Two small push buttons on a scanner's keypad step the machine forward and back, and each needs a surround that shows its direction at a glance and by touch. The buttons sit 30 mm apart, one above the other, each 15 mm from the middle of a flat plate 62 mm high. A button has a 12 mm threaded neck through the plate, a 16 mm collar on top and a nut beneath. Other keys leave 18 mm free to either side of the button's centre, except midway between the two buttons, where a neighbour's point comes within 14 mm. Fingers and cleaning cloths rub it all day. 60 are needed a year.

A triangle reads as an arrow, and one shape turned by 180 degrees serves both directions. I cut it by laser from 1 mm stainless 304, which takes rubbing and cleaning without a coating and stands up enough to be felt.

The button itself clamps it: the neck passes a 12.3 mm hole, and collar and nut hold the bezel on the plate. No screws or glue are needed.

The collar must not hide the arrow. The base lies 11 mm from the hole's centre and the sloping sides 8.8 mm, so steel shows all round the collar's 8 mm radius. The base is 34 mm wide before rounding, inside the free room, and lies 4 mm short of the line midway between the buttons, so it clears the neighbour's point. The point is drawn 17 mm out; its 2 mm radius brings it back to about 15, just inside the plate's edge. The same radius blunts the three corners, but only in plan: the laser leaves the upper edge square, 1 mm above the plate, where it can cut a finger and catch a cloth. So each bezel is deburred and its upper outer edge rounded by 0.2 mm before it is fitted. At the sloping sides the round begins 8.6 mm from the hole's centre, so the collar still bears on flat steel.

CAD program (build123d, mm):

```python
"""Step bezel."""

from build123d import *

CUT = Mode.SUBTRACT
LOW = (Align.CENTER, Align.CENTER, Align.MIN)
BEZEL_T = 1
EDGE_R = 0.2  # upper outer edge, where fingers and cloths rub


def rod(d, z0, z1, *places, mode=Mode.ADD):
    with Locations(*places or [(0, 0)]), Locations((0, 0, min(z0, z1))):
        Cylinder(d / 2, abs(z1 - z0), align=LOW, mode=mode)


def contour(*corners):
    """A flat outline through corners (x, y) or, rounded, (x, y, radius)."""
    with BuildSketch() as sketch:
        Polygon(*[corner[:2] for corner in corners], align=None)
        for x, y, *radius in corners:
            if radius:
                fillet(sketch.vertices().sort_by_distance((x, y, 0))[0], radius[0])
    return sketch.sketch


def prism(outline, z0, z1, plane=Plane.XY, mode=Mode.ADD):
    """Extrudes an outline from z0 to z1 above a plane."""
    with BuildSketch(plane.offset(z0)) as sketch:
        add(outline)
    extrude(sketch.sketch, amount=z1 - z0, mode=mode)


KEY_D = 12
outline = contour((-17, -11, 2), (17, -11, 2), (0, 17, 2))
key = KEY_D

with BuildPart() as part:
    prism(outline, 0, BEZEL_T)
    fillet(part.edges().group_by(Axis.Z)[-1], EDGE_R)  # before the hole is cut, whose edge stays square under the collar
    rod(key + 0.3, 0, BEZEL_T, mode=CUT)

result = part.part
```
